- Outer skin of a patrol robot's front bumper, in sun, rain and frost.
- Datum: ground below the middle of the nose.
- Four contact strips, 134 × 22 mm, lie 158 up: two on a nose 280 wide, two on wings swept back by 25°. Their centres are 70 mm from the nose's corners. Each has M4 screws at ±26 and a 7.5 mm cable bush in its centre.
- A metal support stands behind the strips, from 148 to 178 up, and takes the blows.
- One 15 mm lamp in a rubber sleeve (19 mm seat) on each wing, 34 from the corner, 193 up.
- The tub's wall is 155 behind the nose. A cable gland stands 22 out of it, 232 up, and needs shelter.
- Room: tyres begin 143 behind the nose; width up to 542; nothing at the nose below 110, for ramps.
- 200 a year.

The support takes the blows, so this skin only has to keep its shape and shed weather. For 200 large shells a year I vacuum form ABS sheet over a one-sided tool, then trim and drill it. The sheet has an outer layer of ASA, since bare ABS turns brittle in the sun. It starts 6 mm thick: forming roughly doubles its area, which leaves on average the 3 mm drawn here.

That process sets the form. The shell is open below, and in the middle also behind; its skirt widens downward by 3° so it leaves the tool, and its outer edges are rounded by 8 mm, since sheet thins over sharp ones.

The lower edge is at 148. There the wings reach 531 mm across, inside the tyres' width. They are about 90 deep, which leaves some 50 mm to the tyres. In the middle a hump rises to 287 and runs back to 1 mm from the tub, so it roofs the gland. Strip screws pass through 5 mm holes and clamp the skin to the support; the bushes get 8 mm holes and the lamps 19. The upper slope has no holes: nothing is fixed there, and they would let rain in.

The part in build123d (millimetres):

```python
"""Front bumper."""

import functools
import math
from build123d import *

THICK = 3
NOSE_X = 140
WING_ANGLE = math.radians(25)
BUMPER_Z, BROW_Z, BAR_TOP, HUMP_TOP, HUMP_X, HUMP_TOP_X, BROW_SLOPE, DRAFT = 148, 212, 237, 287, 124, 73, 38, 3
FRONT_REACH, REAR_REACH, BUMPER_GAP = 155, 117, 1
BUMPER_R = 8  # the formed sheet needs round edges
WING_X, BAR_DEPTH = {FRONT_REACH: 262, REAR_REACH: 246}, {FRONT_REACH: 88, REAR_REACH: 76}
EDGE_L = {FRONT_REACH: (134, 134), REAR_REACH: (134, 114)}  # safety edges on nose and wing
EDGE_Z = 158
EDGE_GAP = 3
EDGE_SCREW = 26
EDGE_LEAD_D = 8
LAMP_Z = 193
LAMP_ALONG = 34
PROBE_HOLE = 19


def outline(points, plane=Plane.XY):
    """A face through (u, v) corners; a third number rounds the corner, or chamfers it if negative."""
    corners, ends = [Vector(*p[:2]) for p in points], []
    for k, point in enumerate(points):
        here, size = corners[k], point[2] if len(point) > 2 else 0
        back, on = (corners[k - 1] - here).normalized(), (corners[(k + 1) % len(points)] - here).normalized()
        half = math.radians(back.get_angle(on)) / 2
        leg = size / math.tan(half) if size > 0 else -size
        crown = here + (back + on).normalized() * (size / math.sin(half) - size) if size > 0 else None
        ends.append((here + back * leg, crown, here + on * leg))
    edges = []
    for (start, crown, end), (following, _, _) in zip(ends, ends[1:] + ends[:1]):
        if (end - start).length > 1e-6:
            edges.append(Edge.make_three_point_arc(start, crown, end) if crown is not None else Edge.make_line(start, end))
        if (following - end).length > 1e-6:
            edges.append(Edge.make_line(end, following))
    return plane * Face(Wire(edges))


def oblong(u0, u1, v0, v1, corner=0):
    return [(u0, v0, corner), (u1, v0, corner), (u1, v1, corner), (u0, v1, corner)]


def at_z(z):
    return Plane.XY.offset(z)


def pad(points, plane, height, mode=Mode.ADD):
    extrude(outline(points, plane), height, dir=plane.z_dir, mode=mode)


def block(x0, x1, y0, y1, z0, z1, corner=0, mode=Mode.ADD):
    pad(oblong(x0, x1, y0, y1, corner), at_z(z0), z1 - z0, mode)


def bosses(plane, spots, d, height, mode=Mode.ADD):
    add([Solid.make_cylinder(d / 2, height, plane.shift_origin(plane.from_local_coords(p))) for p in spots], mode=mode)


def holes(plane, spots, d, depth):
    """Plain holes into the face that the plane lies on."""
    bosses(plane.offset(-depth), spots, d, depth, Mode.SUBTRACT)


def bumper_face(way, wing, along, z, depth=0):
    """The outer face of the skirt: on the nose or on a wing, along it from their common corner."""
    turn, lean = WING_ANGLE if wing else 0, math.radians(DRAFT)
    run, out = Vector(way * math.cos(turn), math.sin(turn), 0), Vector(way * math.sin(turn), -math.cos(turn), 0)
    origin = Vector(way * NOSE_X, 0, z) + run * (along if wing else -along) + out * (BROW_Z - z) * math.tan(lean)
    return Plane(origin, run * way, out * math.cos(lean) + Vector(0, 0, math.sin(lean))).offset(-depth)


def brow_face():
    return Plane((0, 0, BROW_Z), (1, 0, 0), (0, -math.tan(math.radians(BROW_SLOPE)), 1))


def edge_faces(reach, depth=0):
    return [bumper_face(way, wing, EDGE_GAP + length / 2, EDGE_Z, depth) for way in (-1, 1) for wing, length in enumerate(EDGE_L[reach])]


def faceted(planes, depth):
    """The convex body behind the planes, with round edges, at a depth under them."""
    body = Solid.make_box(800, 400, 400, Plane((-400, -100, BUMPER_Z - 60)))
    for plane in planes:
        body = body.split(plane.offset(-BUMPER_R), Keep.BOTTOM)
    return body.offset_3d([], BUMPER_R - depth)


@functools.cache
def bumper_form(reach, depth):
    """The bar with its swept wings, and the hump in the middle."""
    lean, slope = math.tan(math.radians(DRAFT)), math.tan(math.radians(BROW_SLOPE))
    nose, brow = bumper_face(1, False, 0, BROW_Z), brow_face()
    bar = [nose, brow, at_z(BAR_TOP), Plane((0, BAR_DEPTH[reach], BROW_Z), z_dir=(0, 1, lean))]
    hump = [nose, brow, at_z(HUMP_TOP)]
    for way in (-1, 1):
        bar += [bumper_face(way, True, 0, BROW_Z), Plane((way * WING_X[reach], 0, BROW_Z), z_dir=(way, 0, lean)),
                Plane((way * NOSE_X, 0, BROW_Z), z_dir=(way * slope * math.sin(WING_ANGLE), -slope * math.cos(WING_ANGLE), 1))]
        hump += [Plane((way * HUMP_X, 0, BROW_Z), z_dir=(way, 0, lean)), Plane((way * HUMP_TOP_X, 0, HUMP_TOP), z_dir=(way, 0, 1.2))]
    form = faceted(bar, depth).fuse(faceted(hump, depth)).clean().solid()
    return form.fillet(BUMPER_R / 2 + depth, [edge for edge in form.edges() if edge.is_interior])


reach = FRONT_REACH

with BuildPart() as skin:
    add(bumper_form(reach, 0))
    add(bumper_form(reach, THICK), mode=Mode.SUBTRACT)
    block(-400, 400, -100, reach - BUMPER_GAP, BUMPER_Z, 400, mode=Mode.INTERSECT)
    for face in edge_faces(reach):
        holes(face, [(-EDGE_SCREW, 0), (EDGE_SCREW, 0)], 5, THICK)
        holes(face, [(0, 0)], EDGE_LEAD_D, THICK)
    if reach == FRONT_REACH:
        for way in (-1, 1):
            holes(bumper_face(way, True, LAMP_ALONG, LAMP_Z), [(0, 0)], PROBE_HOLE, THICK)

result = skin.part
```
